- One of 16 parallel contacts, eight above and eight below, that join a fixed terminal to the plug-in bar of a 2000 A circuit breaker.
- Datum: the terminal's front end and its contact surface. Terminal and bar are both 20 mm thick and in line.
- Terminal: a cross groove 3.2 mm wide and 1.6 mm deep, centred 8 mm behind the front end. Its edges have a 0.4 mm chamfer.
- Bar: its end stops 5 mm before the terminal and has a 3 mm chamfer. It slides in and out.
- Comb behind: slots 8.3 mm wide at 11.5 mm pitch, closed 20.5 mm behind the datum.
- Spring tongue: presses down at a height of about 10 mm, 4 to 8 mm before the datum.
- A screen stands 24 mm before the datum.
- Current: 2000 / 16 = 125 A; 65 kA / 16 = 4.1 kA for 1 s.
- Sliding force: 900 N over 96 fingers, 9.4 N each.
- 384,000 a year.

Each finger is a small bridge with one foot on the terminal and one on the bar. The spring presses on a raised crest between the feet, so it loads both.

The feet lie on the cut edge of the 8 mm copper. Fine-blanking leaves that edge smooth through the whole thickness, and 384,000 a year pay for the tool. Silver plating keeps the sliding contact's resistance low.

Between the feet the section is 7.5 x 8 = 60 mm², so 125 A gives 2.1 A/mm². In a fault, the rows above and below the bar carry current the same way and attract each other, which presses them on harder.

A tooth 3 mm wide and 1.4 mm deep sits in the terminal's groove and holds the finger as the bar slides. Its root radii are 0.65 mm, as sharper ones would soon wear the blanking tool. Under a flat foot they would start 2.15 mm from its middle, but the groove's chamfers reach only 2.0 mm, so the finger would ride about 0.02 mm high on their edges, and higher still when the sliding bar pushes the tooth 0.1 mm to either side. The foot therefore slopes up at 1 in 4 from 2 mm on each side of the tooth, and is 0.3 mm up where the radii begin. That lifts the radii clear of the chamfers even with the tooth pushed over, and leaves 2.2 mm of level foot before and 2.3 mm behind. The tooth's flanks are straight from 0.33 to 0.75 mm down, and the groove's walls, which start at 0.4 mm, bear on them. The front end slopes up by 4 mm to ride over the bar's chamfer. The heel is relieved too, so that the finger can rock as its front lifts. It ends 0.5 mm short of both screen and comb.

The model, in build123d:

```python
"""Jaw finger. Bridges the terminal and the breaker's bar; its tooth lies in the terminal's groove, and the foot rises beside it to clear the groove's edges.

The terminal's front end is at y = 327 and its contact surface at z = 0; y grows toward the rear.
"""

import math
from build123d import *

JAW_T = 8
JAW_H = 10
JAW_GROOVE_Y = 335


def outline(*corners, r=0, mode=Mode.ADD):
    """A polygon; a corner's third number, or else r, is its radius."""
    runs, clockwise = [], sum(a[0] * b[1] - a[1] * b[0] for a, b in zip(corners, corners[1:] + corners[:1])) < 0
    corners = corners[::-1] if clockwise else corners
    for before, corner, after in zip(corners[-1:] + corners[:-1], corners, corners[1:] + corners[:1]):
        at, radius = Vector(corner[:2]), corner[2] if len(corner) > 2 else r
        back, on = ((Vector(p[:2]) - at).normalized() for p in (before, after))
        half = math.acos(max(-1, back.dot(on))) / 2
        crown = at + (back + on).normalized() * (radius / math.sin(half) - radius) if radius else at
        runs.append((at + back * (radius / math.tan(half)), crown, at + on * (radius / math.tan(half))))
    edges = []
    for run, following in zip(runs, runs[1:] + runs[:1]):
        if (run[0] - run[2]).length > 1e-6:
            edges.append(Edge.make_three_point_arc(*run))
        if (run[2] - following[0]).length > 1e-6:
            edges.append(Edge.make_line(run[2], following[0]))
    face = Face(Wire(edges))
    add(face if face.normal_at().Z > 0 else -face, mode=mode)


def prism(axis, start, end, section, taper=0, mode=Mode.ADD):
    plane = {"x": Plane.YZ.offset(start), "y": Plane.XZ.offset(-start), "z": Plane.XY.offset(start)}[axis]
    with BuildPart(mode=Mode.PRIVATE) as tool:
        extrude(section.sketch, abs(end - start), dir=(0, 0, 1), taper=taper)
    solid = tool.part if (end > start) != (axis == "y") else tool.part.mirror(Plane.XY)
    add(solid.moved(plane.location), mode=mode)


g = JAW_GROOVE_Y
with BuildSketch() as flat:
    outline((303.5, 4, 2), (309, 0, 6), (315, 0, 2), (317, 1.5), (327, 1.5), (329, 0), (g - 3.5, 0), (g - 1.5, 0.5), (g - 1.5, -1.4), (g + 1.5, -1.4), (g + 1.5, 0.5), (g + 3.5, 0), (341, 0), (347, 1.5, 2),
            (347, 9, 2), (325, 9), (323, JAW_H), (320, JAW_H), (318, 9), (303.5, 9, 2), r=0.65)
with BuildPart() as part:
    prism("x", -JAW_T / 2, JAW_T / 2, flat)

result = part.part
```
